Door for a control cabinet, with a touch screen on its front. Measure from the upright hinge axis (Y 0, towards the free edge) and from the top of the lower hinge collar (Z 0).
- Hinge pins: 4 mm. The upper collar's face is at Z 589.2.
- The cabinet is 410 mm wide, from Y −4 to 406. Its rim is 6 mm behind the axis.
- A 40 N magnetic catch reaches to 8 mm in front of the axis, at Y 390 to 399, Z 240 to 269, and grips the door directly.
- Screen and housing, about 4.5 kg: M4 on a 100 mm square around Y 201, Z 445. The lead passes at Y 91, Z 365, in a grommet for a 16 mm hole.
- Pull: two M4 at Y 343, Z 244 and 264.
- A stay that ends the swing at 105° pivots at the door's foot, 90 mm from the axis, on an M3 screw.
- Earth stud M5 at Y 31, Z 330.

Indoors; 200 a year.

The catch grips the door itself, so the door is steel: 2 mm DC01, laser cut and bent into a shallow pan, then powder coated. The earth stud's hole and the sheet round it inside are masked, so that the earth lug sits on bare steel.

The pan is 410 x 588.5 mm and 14 mm deep. Its four walls stiffen the sheet under the screen and stop 2 mm short of the cabinet's rim. The front sheet's inner face lies 8 mm in front of the axis, where the magnet meets it.

The door needs no hinge parts of its own. The pins pass 4.3 mm holes in the top and bottom walls. The height leaves 0.7 mm of end play between the collars, which takes up the scatter of the bends.

Door and screen weigh about 9 kg, 201 mm from the axis: 18 N·m, or about 30 N sideways on each pin.

Holes for screen, pull, lead, earth stud and stay are cut in the flat. The outside is too long for the 300 mm tumbler, so its edges are brushed to a 0.3 mm break.

The part in build123d (millimetres):

```python
"""Door. Here y counts from its middle towards the hinge, so y is 201 less the brief's Y; x counts from the outside of the front sheet towards the cabinet, with the hinge axis at 10; z is the brief's Z."""

from build123d import *

def both(size):
    return (-size, size)


def grid(across, along):
    return [(a, b) for a in across for b in along]


def about(centre, points):
    return [(centre[0] + a, centre[1] + b) for a, b in points]


CLEARANCE = {3: 3.4, 4: 4.5, 5: 5.5, 6: 6.6, 8: 9}
DOWEL = 4
GROMMET_HOLE = 16
SHEET = 2  # panels; the inside radius of a bend is one thickness
BEND = 2 * SHEET  # from the outside of a corner to the flat
EDGE_BREAK, SHORT_EDGE = 0.3, 20  # cut edges that a hand meets are broken; short ones out of its way are drawn square
HALF = 205
PIVOT_X, PIVOT_Y, PIVOT_D = 321, 201, DOWEL
DOOR_H = 588.5
DOOR_D = 14
DOOR_FACE = -10
STAY_ARM = 90
STAY_EYE = (PIVOT_X, PIVOT_Y - STAY_ARM)
DOOR_PULL_AT = (-142, 254)
DOOR_PULL_SCREWS = grid([0], both(10))
SCREEN_Z = 445
VESA = grid(both(50), both(50))  # VESA 100
DOOR_GROMMET = (110, SCREEN_Z - 80)
DOOR_EARTH = (170, 330)
X, Y, Z = Vector(1, 0, 0), Vector(0, 1, 0), Vector(0, 0, 1)
HANGING = (Align.CENTER, Align.CENTER, Align.MAX)


def on_x(x, points, way=1):
    return [Location(Plane((x, y, z), Y, X * way)) for y, z in points]


def on_z(z, points, way=1):
    return [Location(Plane((x, y, z), X, Z * way)) for x, y in points]


def block(xs, ys, zs, mode=Mode.ADD):
    with Locations((sum(xs) / 2, sum(ys) / 2, sum(zs) / 2)):
        Box(abs(xs[1] - xs[0]), abs(ys[1] - ys[0]), abs(zs[1] - zs[0]), mode=mode)


def holes(places, d, depth):
    with Locations(*places):
        Cylinder(d / 2, depth, align=HANGING, mode=Mode.SUBTRACT)


def cleared(places, m, depth):
    holes(places, CLEARANCE[m], depth)


def flange(a, b, out, up, length, t=SHEET, angle=90, wings=(0, 0)):
    """Bends a leg up from the edge a-b, which lies on the face inside the bend; out is the way the flat runs on. Wings widen the leg past the bend's ends."""
    a, b = Vector(a), Vector(b)
    along = (b - a).normalized()
    with BuildSketch(Plane(a, out, out.cross(up))) as bend:
        with BuildLine():
            inner = CenterArc((0, t), t, -90, angle)
            outer = CenterArc((0, t), 2 * t, -90, angle)
            Line(inner @ 0, outer @ 0)
            Line(inner @ 1, outer @ 1)
        make_face()
    extrude(bend.sketch, (b - a).length, along)
    with BuildSketch(Plane(a - along * wings[0], out, out.cross(up))) as leg:
        with Locations(Pos(inner @ 1) * Rot(0, 0, angle)):
            Rectangle(length, t, align=(Align.MIN, Align.MAX))
    extrude(leg.sketch, (b - a).length + sum(wings), along)


def pan(face, ys, zs, depth, way):
    """An upright sheet at x = face with four walls toward way; top and bottom lap the sides."""
    (y0, y1), (z0, z1) = [(lo + BEND, hi - BEND) for lo, hi in (ys, zs)]
    inside = face + way * SHEET
    block((face, inside), (y0, y1), (z0, z1))
    for y, out in ((y0, -Y), (y1, Y)):
        flange((inside, y, z0), (inside, y, z1), out, X * way, depth - BEND, wings=(SHEET - 0.4,) * 2)
    for z, out in ((z0, -Z), (z1, Z)):
        flange((inside, y0, z), (inside, y1, z), out, X * way, depth - BEND, wings=(BEND, BEND))


def break_edges(sheet, normal, size, open_holes=(), short=()):
    """Chamfers the cut edges on both sides of a sheet; of its round holes and short edges, only the sizes named. Size 0 leaves it as the laser cuts it."""
    if not size:
        return
    beside, rims = {}, []
    for face in sheet.faces():
        for edge in face.edges():
            beside.setdefault(edge, []).append(face)
    sides = [sheet.faces().filter_by(lambda f: f.normal_at().dot(normal) * way > 0.99).sort_by(SortBy.AREA)[-1] for way in both(1)]
    for face in sides:  # the list grows along the bends
        for edge in face.edges():
            smooth = [f for f in beside[edge] if f.normal_at(edge @ 0.5).dot(face.normal_at(edge @ 0.5)) > 0.99]
            sides += [f for f in smooth if f not in sides]
            named = any(abs((2 * edge.radius if edge.is_closed else edge.length) - s) < 0.01 for s in (open_holes if edge.is_closed else short))
            if len(smooth) == 1 and (named or (edge.length > SHORT_EDGE and not edge.is_closed)):
                rims.append(edge)
    chamfer(rims, size)


edge_break = EDGE_BREAK

with BuildPart() as door:
    pan(0, both(HALF), (0, DOOR_H), DOOR_D, 1)
    holes(on_z(DOOR_H, [(-DOOR_FACE, PIVOT_Y)]), PIVOT_D + 0.3, SHEET)
    holes(on_z(SHEET, [(-DOOR_FACE, PIVOT_Y)]), PIVOT_D + 0.3, SHEET)
    cleared(on_x(SHEET, about((0, SCREEN_Z), VESA) + about(DOOR_PULL_AT, DOOR_PULL_SCREWS)), 4, SHEET)
    holes(on_x(SHEET, [DOOR_GROMMET]), GROMMET_HOLE, SHEET)
    holes(on_x(SHEET, [DOOR_EARTH]), 5, SHEET)
    holes(on_z(SHEET, [(-DOOR_FACE, STAY_EYE[1])]), 3.2, SHEET)
    break_edges(door, X, edge_break, short=[DOOR_D - BEND, BEND])

result = door.part
```
